Two small feet go under each of a piano stool's three legs, 18,000 a year in all. They keep the wood off the floor and must not scratch old floorboards when the stool is dragged.

Take the floor as the datum. The leg's underside is 10 mm above it, with a flat strip 16 mm wide. One countersunk 3 x 20 wood screw holds each foot. Its 90 degree head is 6 mm across, and its pilot in the leg is 17.5 mm deep. The head must never touch the floor.

On an uneven floor a single foot may carry 950 N.

Polyethylene (HDPE) slides on floorboards without scratching, and 18,000 a year pays for an injection mould.

The top is 16 mm across, the full width of the strip. Below a 2.5 mm band the sides taper to 13 mm at the floor, which also lets the piece leave the mould. The lower edge is rounded 1 mm so that it rides over board joints.

The screw sits in a cup 7 mm wide, opening downwards with 1 degree of draft. Its head ends flush with the cup's floor, 6.5 mm clear of the ground. The web above is 3.5 mm thick, so the screw goes 16.5 mm into the leg and stops 1 mm short of the pilot's end. The ring round the cup is 3 to 4 mm thick, close to the web, so the piece cools evenly. It has about 60 mm² on the floor, so 950 N gives 16 N/mm².

The model, in CadQuery:

```python
"""Glide. Stands on z = 0, its wide face on top, under the leg."""

from math import radians, tan
import cadquery as cq

glide_d, glide_tip_d, glide_h, glide_band, glide_edge = 16, 13, 10, 2.5, 1
glide_web, glide_cup_d, glide_draft = 3.5, 7, 1  # cup for the screw's head
glide_screw = dict(d=3, length=20, clear=3.2, pilot=2.1)

cup = glide_h - glide_web
glide = (
    cq.Workplane("XZ")
    .polyline([
        (0, 0),
        (glide_tip_d / 2, 0),
        (glide_d / 2, glide_h - glide_band),
        (glide_d / 2, glide_h),
        (0, glide_h),
    ])
    .close()
    .revolve(360, (0, 0), (0, 1))
    .faces("<Z").edges().fillet(glide_edge)
)
cup_cutter = (
    cq.Workplane("XZ")
    .polyline([
        (0, 0),
        (glide_cup_d / 2 + cup * tan(radians(glide_draft)), 0),
        (glide_cup_d / 2, cup),
        (0, cup),
    ])
    .close()
    .revolve(360, (0, 0), (0, 1))
)
cup_floor = cq.Plane(origin=(0, 0, cup), xDir=(1, 0, 0), normal=(0, 0, -1))
glide = (
    glide.cut(cup_cutter)
    .copyWorkplane(cq.Workplane(cup_floor))
    .cskHole(glide_screw["clear"], 2 * glide_screw["d"], 90)
)

result = glide
```
